Two batteries, each 240 mm wide, 476 mm long, 240 mm high and 30 kg, slide into a cleaning robot from the rear and stand side by side, their middles 121 mm to each side of the centre line. The tray under them lies on the chassis, in a bay 510 mm wide between the two legs of a plastic water tank; on one side a drain pipe also passes, and leaks from it must not reach the batteries. Each battery is strapped down with two M6 screws from below, on its middle line, 255 mm ahead of and behind the batteries' centre. A sheet shelf runs 376 mm above the chassis with a tank of 100 kg on it, and needs support near the bay's sides. Jolts at door sills double the loads. 60 trays a year.

The batteries need a floor and side guides, the shelf needs props, and the drain pipe needs a wall. One U-shaped sheet gives all of them. I laser-cut it from 3 mm 5052 aluminium, which bends well and needs no paint beside water, and bend it twice.

Inside it is 486 mm wide, 2 mm more than the batteries on each side, so they slide in without jamming. Outside it is 492 mm, which leaves 9 mm to the tank on each side. It is 530 mm long, so the strap screws, in 6.6 mm holes, sit 10 mm from its ends.

The walls rise the full 376 mm to the shelf. Each may carry 1 kN in a jolt. As a thin column, a wall buckles at π² × 70,000 × 1,192 / 376² = 5.8 kN, so plain sheet without ribs is enough. The top corners are rounded for the hands that reach in.

The model, in CadQuery:

```python
"""Battery tray. The batteries slide in from the rear. Its walls prop the shelf, with the full recovery tank on it."""

import cadquery as cq

CLEAR = {3: 3.4, 4: 4.5, 5: 5.5, 6: 6.6, 8: 9, 10: 11}  # ISO 273 medium

CHASSIS_Z = 280
CHASSIS_T = 4
FLOOR = CHASSIS_Z + CHASSIS_T
SHELF_Z = 660
BATTERY, BATTERY_X, TRAY_T = (240, 476, 240), 121, 3
STRAP_FOOT = 16
STRAP_PLAY = 2
BEND_R = 4  # inside radius

half = BATTERY_X + BATTERY[0] / 2 + STRAP_PLAY + TRAY_T
length = BATTERY[1] + 2 * 27
height = SHELF_Z - FLOOR

inside = (
    cq.Workplane("XY", origin=(0, 0, TRAY_T))
    .box(2 * (half - TRAY_T), length, height - TRAY_T, centered=(True, True, False))
    .faces("<Z").edges("|Y").fillet(BEND_R)
)

tray = (
    cq.Workplane("XY")
    .box(2 * half, length, height, centered=(True, True, False))
    .faces("<Z").edges("|Y").fillet(BEND_R + TRAY_T)
    .cut(inside)
    .faces(">Z").edges("|X").fillet(8)
    .faces("<Z").workplane(origin=(0, 0, 0))
    .rarray(2 * BATTERY_X, BATTERY[1] + STRAP_PLAY + 2 * STRAP_FOOT, 2, 2)
    .hole(CLEAR[6])
)

result = tray
```
